An air bellows along the back of a thumb lengthens; this strip under it must not, so that the pair curls the thumb. Datum: middle of the first bellows seat, sizes along the thumb's back in mm.

- Three seats are sewn on, at 0, 20 and 40. Each body is 8.4 long, and its sewn flange is 12 wide and runs 3 past the body at each end.
- The back bends toward the pad by 32° at 10 and by 17° at 30. Each bend is spread over a group of the bellows' folds, 12 long.
- The strip's inner face lies 2.5 from the skin line, on another strip that starts under the second seat.
- Behind the first seat, whose flange ends at −7.2, the glove's wrap lies lower and takes the strip's end.
- Tension: 17 N, with bending at every stroke.
- 30,000 a year.

The strip needs to be limp in bending and stiff in tension, which is what coated webbing does. At 12 × 1 mm, 17 N make only 1.4 MPa. The width matches the seats' flanges.

The bends are set in beforehand, because a flat strip would pull straight between the seats and lift them. It is cut by laser as a plain rectangle, 61.6 mm long, then set over a warm form.

Each bend is a wide arc that starts 6 mm before the corner, with inside radii of 23.4 mm for the 32° and 42.7 mm for the 17°. That spreads the turn under the folds and leaves 8 mm flat under the middle seat.

The front end stops level with the third seat's front flange, 7.2 mm past the seat's middle. A strip that stopped level with the seat's body, at 4.2 mm, would be too short: the flange's 3 mm would hang past it and their stitches would miss it. Behind the first seat's flange, a 5 mm tail turns down by 20° to meet the wrap, where it is sewn.

The model, in build123d:

```python
"""Thumb root strip. x runs toward the thumb's tip from the middle of the first seat, z toward the thumb: the seats are sewn to the face at z = 0, and the tail turns toward +z."""

import math
from collections import namedtuple
from build123d import *

HAND = Pos(3, 0, 51) * Rot(0, 16, 0)
WRAP_END, HAND_DEPTH = 66, 21
HAND_BACK = HAND * Pos(0, WRAP_END, 0) * Rot(0, -1.5, 0) * Pos(0, 0, -HAND_DEPTH) * Rot(2, 0, 0) * Pos(0, -WRAP_END, 0)  # the plane behind the middle finger
ARCH, ARCH_AT = 14, HAND_BACK * Pos(-14.5, 105) * Rot(0, 0, 5)  # the glove turns by this angle round the index's side of the hand
INDEX_BACK = ARCH_AT * Rot(0, ARCH, 0) * ARCH_AT.inverse() * HAND_BACK
RING_ARCH, ARCH_SPAN = 16, 18  # and by this one, so far across, round the ring finger's side
RING_BACK = ARCH_AT * Pos(ARCH_SPAN, 0) * Rot(0, -RING_ARCH, 0) * Pos(-ARCH_SPAN, 0) * ARCH_AT.inverse() * HAND_BACK
CLOTH = 1.5  # orange laminate
Digit = namedtuple("Digit", "knuckle groups holders ends bones cot folds group_l", defaults=[5, 14])
STRAIGHT = (dict.fromkeys((0, 22, 44, 66), 0), (-11, 11, 33, 55, 77), (-11, 11, 55, 77))
DIGITS = {
    "Thumb": Digit(Pos(-36.8, 69.3, 64) * Rot(0, 0, 6.5) * Rot(14, 0, 0) * Rot(0, 67, 0), {-20: 8, 0: 32, 20: 17, 40: 39, 60: 9}, (-30, -10, 10, 30, 50, 70), (-30, 30, 70), (40, 33), None, 4, 12),
    "Index": Digit(INDEX_BACK * Pos(-27.5, 99.5, -CLOTH) * Rot(0, 0, 11.5), *STRAIGHT, (42, 22, 20), 45),
    "Middle": Digit(HAND_BACK * Pos(-4.5, 101.5, -CLOTH) * Rot(0, 0, -3), *STRAIGHT, (46, 23, 24), 51),
    "Ring": Digit(RING_BACK * Pos(16.5, 99.5, -CLOTH) * Rot(0, 0, -15), *STRAIGHT, (43, 23, 23), 54),
    "Little": Digit(Pos(38.5, 96, 41.5) * Rot(0, 0, -19) * Rot(0, -4, 0) * Rot(25, 0, 0), {0: 45, 34: 45, 56: 0}, (-11, 17, 45, 67), (-11, 17, 45, 67), (34, 19, 19), 35),
}
CUPPED = {"Little": {-35: 25}}  # the hand is cupped: here the little finger's back rises from the wrap by this angle
WEBBING, WEBBING_W = 1, 12
RUN_DATUM, KINK_RADIUS = 1, 3  # for the tip length only: it starts this far behind its origin, and the bend where it sinks by a ply has this radius at the skin line
THUMB_TAIL, THUMB_TAIL_ROLL = 5, (20, 3)  # behind its first seat the thumb's strip comes down on the wrap
HOLDER_L = 7.6
SEAT_L = 8.4
FLANGE_L = 3
FOOT_L = 6
END_FOOT_L = 10.4  # under tip cap and inlet, which take the bellows' thrust
END_SHIFT = (END_FOOT_L - HOLDER_L) / 2
SEAT_REACH = SEAT_L / 2 + FLANGE_L
END_REACH = SEAT_REACH + (END_FOOT_L - FOOT_L) / 2 + END_SHIFT


def neutral(radius, thick):
    return 0.38 if radius <= thick else 0.43 if radius <= 3 * thick else 0.5


def allowance(angle, radius, thick):
    return math.radians(abs(angle)) * (radius + neutral(radius, thick) * thick)


def draped(blank, thick, rolls=()):
    """A flat blank, rolled about lines along Y. rolls: (x where it starts, angle, inside radius), outward from x = 0; a positive angle rolls up."""
    def between(a, b):
        return blank.face() & Face(Wire.make_polygon([(a, -300), (b, -300), (b, 300), (a, 300)]))

    with BuildPart() as part:
        for way in (1, -1):
            place, x = Location(), 0
            for start, angle, radius in [*sorted((r for r in rolls if r[0] * way > 0), key=lambda r: abs(r[0])), (way * 300, 0, 0)]:
                extrude(place * Pos(-x, 0, 0) * between(x, start).face(), thick, dir=(place * Pos(0, 0, 1)).position - place.position)
                place, x = place * Pos(start - x, 0, 0), start
                if angle:
                    centre, long, ribs = radius + thick if angle > 0 else -radius, way * allowance(angle, radius, thick), []
                    for k in range(9):
                        turned = place * Pos(0, 0, centre) * Rot(0, -way * angle * k / 8, 0) * Pos(0, 0, -centre)
                        ends = [v.Y for v in (blank.face() & Edge.make_line((x + long * k / 8, -300), (x + long * k / 8, 300))).vertices()]
                        ribs.append(turned * Wire.make_polygon([(0, min(ends), 0), (0, max(ends), 0), (0, max(ends), thick), (0, min(ends), thick)]))
                    add(Solid.make_loft(ribs))
                    place, x = turned, x + long
    return part.part


def kinks(name):
    """Where a digit's back bends, and by how much."""
    return sorted((y, angle) for y, angle in (DIGITS[name].groups | CUPPED.get(name, {})).items() if angle)


def blank_thumb_strip(tip):
    """Along x from the middle of the first seat, or of the second. The root length carries three seats; the tip length laps under it, rises by a ply to the fourth seat and sinks again to the last."""
    d = DIGITS["Thumb"]
    here, x, rolls = d.holders[1 + tip], 0, []
    for (y, angle), (before, after) in zip(kinks("Thumb")[1 + tip:], [(0, 0), (0, WEBBING), (WEBBING, 0)] if tip else [(WEBBING, WEBBING)] * 2):
        turn, half = math.radians(angle), math.tan(math.radians(angle / 2))
        radius = (d.group_l / 2 / half if after >= before else KINK_RADIUS) + CLOTH + before
        into, out = ((b - a * math.cos(turn)) / math.sin(turn) + (CLOTH - radius) * half for a, b in ((before, after), (after, before)))
        rolls.append((x + y - here + into, angle, radius))
        here, x = y, rolls[-1][0] + allowance(angle, radius, WEBBING) + out
    end = x - here + (d.holders[-1] + END_REACH if tip else d.holders[3] + SEAT_REACH)  # level with the last seat's front flange
    start = -RUN_DATUM
    if not tip:  # its tail comes down on the wrap
        rolls.append((-SEAT_REACH, *THUMB_TAIL_ROLL))
        start = -SEAT_REACH - THUMB_TAIL
    with BuildSketch() as blank:
        with Locations((start, 0)):
            Rectangle(end - start, WEBBING_W, align=(Align.MIN, Align.CENTER))
    return blank.sketch, WEBBING, rolls


tip = False

result = draped(*blank_thumb_strip(tip))
```
